- Ties the overhanging end of a plastic electronics box to a robot drill's frame.
- Datum: the edge where the frame's rear face meets the face on which the box lies; y runs along that edge from the middle.
- The box is 100 mm wide and hangs 66 mm out past the frame's rear face. Other screws hold it further in.
- Box: two M4 inserts, 6 mm long, at y ±38, 7 mm out from the rear face.
- Frame: two M4 threads, 8 mm deep, in the rear face at y ±24, 7 mm from the edge.
- Load: box and contents, about 1 kg, in any direction, with drilling vibration.
- Nothing else lies in the corner between box and frame.
- Ten a year.

The job is to join two faces at right angles, and a square bar in the corner does that without a bend or a weld. It is sawn from 14 mm round-edged 6061 bar. Both rows of threads lie 7 mm from the corner, so every hole runs through the bar's middle.

The bar is 96 mm long, 2 mm short of the box's side at each end.

Two holes go through one way and two the other. They are 14 mm apart along the bar, so they don't meet. Each is 4.5 mm wide with an 8 mm counterbore 2 mm deep. That leaves 12 mm under the head, and one screw, M4 × 18, serves all four: 6 mm of it fills the box's insert or enters the frame's thread.

For a 1 kg box the section is far stronger than it needs to be. Its size comes from the screws.

CAD program (FreeCAD, mm):

```python
"""Cleat. The brief's edge is the line x = -140, z = 61; from it the frame lies toward +x, and the box toward +z."""

import FreeCAD as App
import Part
from FreeCAD import Vector

FRAME_X = (-140, 66)
FRAME_FOOT = 61
CLEAT, CLEAT_LENGTH = 14, 96


def drill(spots, direction, d, depth, head, above=0.2):
    """The tools for a set of holes; head is the diameter and depth of the screw head's recess."""
    tools = []
    for spot in spots:
        start = spot - direction * above
        tools.append(Part.makeCylinder(d / 2, depth + above, start, direction))
        tools.append(Part.makeCylinder(head[0] / 2, head[1] + above, start, direction))
    return tools


def both_sides(xs, y):
    return [(x, side * y) for x in xs for side in (-1, 1)]


CLEAT_BOLTS = both_sides([FRAME_X[0] - CLEAT / 2], 38)
CLEAT_Z = FRAME_FOOT - CLEAT / 2
CLEAT_SPOTS = [Vector(FRAME_X[0] - CLEAT, y, CLEAT_Z) for y in (-24, 24)]
BOX_SCREWS = drill([Vector(x, y, FRAME_FOOT - CLEAT) for x, y in CLEAT_BOLTS], Vector(0, 0, 1), 4.5, CLEAT, head=(8, 2))
FRAME_SCREWS = drill(CLEAT_SPOTS, Vector(1, 0, 0), 4.5, CLEAT, head=(8, 2))
BAR_CORNER = 2.5

cleat = Part.makeBox(CLEAT, CLEAT_LENGTH, CLEAT, Vector(FRAME_X[0] - CLEAT, -CLEAT_LENGTH / 2, FRAME_FOOT - CLEAT))
cleat = cleat.makeFillet(BAR_CORNER, [e for e in cleat.Edges if abs(e.Length - CLEAT_LENGTH) < 0.001])
for tool in BOX_SCREWS + FRAME_SCREWS:
    cleat = cleat.cut(tool)

result = cleat.removeSplitter()
Part.show(result)
```
